Sheets of this shape build up the fixed iron of a two-phase stepper motor with 1.8° steps, in a stack 33.5 mm high that includes one closing sheet. Measured from the shaft axis, the rotor inside is 32.36 mm across with 50 teeth and needs a radial gap of 0.07 mm; end pieces 56 mm square, with corners relieved to 39 mm, clamp the stack with four M3 screws on 47.14 × 31.3 mm. Each pole takes two strands of 20 turns in wire 0.52 mm across its enamel, laid by a needle, the rotor turns at up to 2,950 rpm in dry indoor air, and 198,000 sheets are needed a year.

At 2,950 rpm, 50 teeth take the field through about 2,460 cycles a second, so the iron has to be thin silicon steel; I take 0.5 mm M400-50A. The quantity calls for a progressive die.

Eight poles at 45° stand 6.25 tooth pitches apart, and the odd quarter pitch gives the 1.8° step. Each pole has six teeth at the rotor's 7.2° pitch. The pole is 5.6 mm wide and its flux splits both ways, so the yoke needs 2.8 mm; at the flats it has 3.1 mm. The slots open 2 mm at the bore to let the needle in.

Four half-sheared pegs, 2 mm across and 0.25 mm high, press into the next sheet, so the stack leaves the die in one piece. Its bore is then honed to 32.5 mm as a whole, because loose sheets wouldn't line up within a 0.07 mm gap. The die punches it at 32.4 mm, which gives the hone 0.05 mm a side; from a bore punched at 32.5 mm, the same cut would open the gap to 0.12 mm. The gaps between the teeth are set out from the honed bore, so they end up 0.7 mm deep. The closing sheet needs the same punched bore, which I ask of its designer. The outline stays 0.4 mm inside the end pieces' largest outline.

The part in CadQuery (millimetres):

```python
"""Stator lamination."""

import math
import cadquery as cq

FRAME = 56
MOUNT_PITCH = 47.14
RELIEF_SPAN, RELIEF_R, SHOULDER_R = 39, 4, 3
TIE_PITCH = (MOUNT_PITCH, 31.3)
M3_CLEAR = 3.4
SHEET = 0.5
STATOR_INSET = 0.4
BORE_D = 32.5  # as honed in the stack
PUNCHED_BORE_D = 32.4  # leaves the hone 0.05 a side
POLES, POLE_TEETH, ROTOR_TEETH = 8, 6, 50  # 200 full steps a turn
TOOTH_PITCH = 360 / ROTOR_TEETH
GROOVE_W = 1.25
STATOR_GROOVE = 0.7
POLE_W, SHOE_BACK, SHOE_FLAT, SHOE_TIP, SLOT_MOUTH, YOKE = 5.6, 18.1, 4.6, 17.7, 2, 24.5
SLOT_R = 0.4
LOCK_D = 2
LOCK_H = 0.25
LOCK_PITCH = TIE_PITCH[::-1]


def polar(radius, angle):
    return radius * math.cos(math.radians(angle)), radius * math.sin(math.radians(angle))


def slope(angle):
    return math.tan(math.radians(angle))


def grid(pitch):
    return [(sx * pitch[0] / 2, sy * pitch[1] / 2) for sx, sy in ((1, 1), (-1, 1), (-1, -1), (1, -1))]


def frame_plate(height=FRAME, shoulder=SHOULDER_R, inset=0.0):
    """The motor's section: a square whose corners are relieved for the mounting screws."""
    span = RELIEF_SPAN - 2 * inset

    def reach(edge):
        return max(abs(edge.Center().x), abs(edge.Center().y))

    return (
        cq.Workplane("XY")
        .rect(FRAME - 2 * inset, span)
        .extrude(SHEET)
        .union(cq.Workplane("XY").rect(span, height - 2 * inset).extrude(SHEET))
        .edges("|Z")
        .filter(lambda e: reach(e) > span / 2 + 1)
        .fillet(shoulder - inset)
        .edges("|Z")
        .filter(lambda e: reach(e) < span / 2 + 0.01)
        .fillet(RELIEF_R + inset)
    )


def both_flanks(points):
    """Completes the outline of one winding slot from its half beside the pole on +x."""
    return [*points, *(polar(math.hypot(u, v), 360 / POLES - math.degrees(math.atan2(v, u))) for u, v in reversed(points))]


def slot_corner(apothem):
    return apothem, apothem * slope(180 / POLES)


def tooth_gaps():
    """Angles of the gaps between the teeth of all poles."""
    return [p * 360 / POLES + (k - (POLE_TEETH - 2) / 2) * TOOTH_PITCH for p in range(POLES) for k in range(POLE_TEETH - 1)]


def winding_slot():
    mouth = lambda r: polar(r, 180 / POLES - math.degrees(math.asin(SLOT_MOUTH / 2 / r)))
    points = both_flanks([mouth(BORE_D / 2 - 1), mouth(SHOE_TIP), (SHOE_BACK, SHOE_FLAT), (SHOE_BACK, POLE_W / 2), (YOKE, POLE_W / 2)])
    return [*points[:5], slot_corner(YOKE), *points[5:]]


def stator_plate():
    slot = cq.Workplane("XY").polyline(winding_slot()).close().extrude(SHEET).edges("|Z").fillet(SLOT_R)
    bore = cq.Workplane("XY").circle(PUNCHED_BORE_D / 2).extrude(SHEET)
    grooves = (
        cq.Workplane("XY")
        .pushPoints([cq.Location(cq.Vector(*polar(BORE_D / 2, a), 0), cq.Vector(0, 0, 1), a) for a in tooth_gaps()])
        .slot2D(2 * STATOR_GROOVE, GROOVE_W)
        .extrude(SHEET)
    )
    ties = cq.Workplane("XY").rarray(*TIE_PITCH, 2, 2).circle(M3_CLEAR / 2).extrude(SHEET)

    plate = frame_plate(inset=STATOR_INSET).cut(bore)
    for p in range(POLES):
        plate = plate.cut(slot.rotate((0, 0, 0), (0, 0, 1), p * 360 / POLES))
    return plate.cut(grooves).cut(ties)


locks = grid(LOCK_PITCH)
last = False

sheet = stator_plate().cut(
    cq.Workplane("XY").pushPoints(locks).circle(LOCK_D / 2).extrude(SHEET if last else LOCK_H)
)
if not last:
    sheet = sheet.union(
        cq.Workplane("XY").workplane(offset=SHEET).pushPoints(locks).circle(LOCK_D / 2 + 0.01).extrude(LOCK_H)
    )

result = sheet
```
